A 23 kg battery is drawn from a rack by its grip. This piece on its lid must stop it before it tips out, until a thumb releases it.

Datum: the fixing screw, 2.9 across, on its seat; forward is the way out.
- Stop: a steel bar across the rack, 14 square, underside 13.3 above the seat. A shelf lies on the bar and runs on behind it, underside 27.3 above the seat.
- The stopping edge must lie 98 forward of the screw.
- Well in the lid: 31 wide, from 8.5 behind the screw to 140 forward. Its front part, from 96 forward, is 6.5 deeper and 26 wide, for the thumb.
- On the way in, it must pass under the bar by itself.
- Pull against the stop: up to 200 N.
- Number needed: 32,000 a year.

The part is spring, stop and button in one, so I stamp it from 1.2 mm spring steel 301. A leaf 28 wide rises forward from its foot to 16.5 at the stopping edge. Its upper corner stands about 4.4 above the bar's underside. On the way in, the bar runs up the slope and presses the leaf down.

On the way out, two prongs, each 6 wide, butt against the bar. The push acts above the foot and so lifts the prongs further into engagement. At 200 N the leaf springs up, at most until the shelf stops it. The prongs' lower edge then stands 26 above the seat, and the ends of the slits at least 10. There the two prongs together see up to 200 × 16 / (12 × 1.2² / 6) = 1,110 MPa. The foot, 24.8 wide beside its screw hole, sees up to 200 × 26 / (24.8 × 1.2² / 6) = 870 MPa. Ordinary full-hard 301 yields at about 965 MPa and is too soft for the prongs. The strip must be ordered with a tensile strength of at least 1,500 MPa; it then yields at about 1,200.

Between the prongs, slits free a tongue 12 wide. It bends down to a lower level and runs 38 past the stop, over the deep part of the well, where the thumb presses it. I estimate 16 N, still to be tested.

CAD program (build123d, mm):

```python
"""Safety catch."""

from build123d import *

ROOT_R = 0.6
CATCH_FOOT = 398
CATCH_Y = 300
CATCH_W, CATCH_T, CATCH_ROOT, CATCH_RISE = 28, 1.2, -8, 16.5
THUMB_W = 12
THUMB_L = 38
THUMB_Z = (10.8, 9.8)
CATCH_SLIT = (2, 38)
CATCH_HOLE = 3.2
CUT = Mode.SUBTRACT


def at_x(x):
    """Sketch plane with y across and z up; it extrudes to the right."""
    return Plane.YZ.offset(x)


def at_z(z):
    return Plane.XY.offset(z)


def grid(us, vs):
    return [(u, v) for v in vs for u in us]


def spaced(pitch, count, middle=0):
    return [middle + (k - (count - 1) / 2) * pitch for k in range(count)]


def discs(plane, d, spots=((0, 0),)):
    with BuildSketch(plane) as sketch:
        with Locations(*spots):
            Circle(d / 2)
    return sketch.sketch


def pads(plane, w, h, spots=((0, 0),), r=0):
    with BuildSketch(plane) as sketch:
        with Locations(*spots):
            RectangleRounded(w, h, r) if r else Rectangle(w, h)
    return sketch.sketch


def strip(plane, line, t, radii=None, r=None):
    """Section of bent sheet. The metal lies left of the line; inside radii are radii[number of the corner], or r, or t."""
    face = [Vector(*p) for p in line]
    lefts = [Vector(a.Y - b.Y, b.X - a.X).normalized() for a, b in zip(face, face[1:])]
    pairs = list(zip([lefts[0], *lefts], [*lefts, lefts[-1]]))
    back = [p + (a + b) * (t / (1 + a.dot(b))) for p, (a, b) in zip(face, pairs)]
    with BuildSketch(plane) as sketch:
        Polygon(*[(p.X, p.Y) for p in face + back[::-1]], align=None)
        for k in range(1, len(face) - 1):
            inside = (radii or {}).get(k, r or t)
            inner, outer = (back[k], face[k]) if pairs[k][0].cross(pairs[k][1]).Z > 0 else (face[k], back[k])
            fillet(sketch.vertices().sort_by_distance(inner)[0], inside)
            fillet(sketch.vertices().sort_by_distance(outer)[0], inside + t)
    return sketch.sketch


def pierce(sketch, reach):
    """Cuts the sketch through what lies within reach on both sides of its plane."""
    steps = [(face, face.normal_at() * reach) for face in (sketch if isinstance(sketch, list) else sketch.faces())]
    add([Solid.extrude(face.moved(Pos(-step)), 2 * step) for face, step in steps], mode=CUT)


t, tip, (knee, end), (slit_w, slit_l) = CATCH_T, CATCH_Y - CATCH_FOOT, THUMB_Z, CATCH_SLIT
foot, run = [(CATCH_ROOT, 0), (-CATCH_ROOT, 0)], CATCH_ROOT - tip
leaf = Plane((0, tip, CATCH_RISE), (1, 0, 0), (0, CATCH_RISE, run))
with BuildPart() as part:
    extrude(strip(at_x(0), [(tip, CATCH_RISE), *foot], t, r=4 * t), CATCH_W / 2, both=True)
    pierce(pads(leaf, THUMB_W, 2 * slit_l), 2 * t)
    extrude(strip(at_x(0), [(tip - THUMB_L, end), (CATCH_ROOT - run * knee / CATCH_RISE, knee), *foot], t, r=4 * t), THUMB_W / 2, both=True)
    pierce(pads(leaf, slit_w, 2 * slit_l, grid(spaced(THUMB_W + slit_w, 2), [0]), ROOT_R), 2 * t)
    pierce(discs(at_z(0), CATCH_HOLE), t)

result = part.part
```
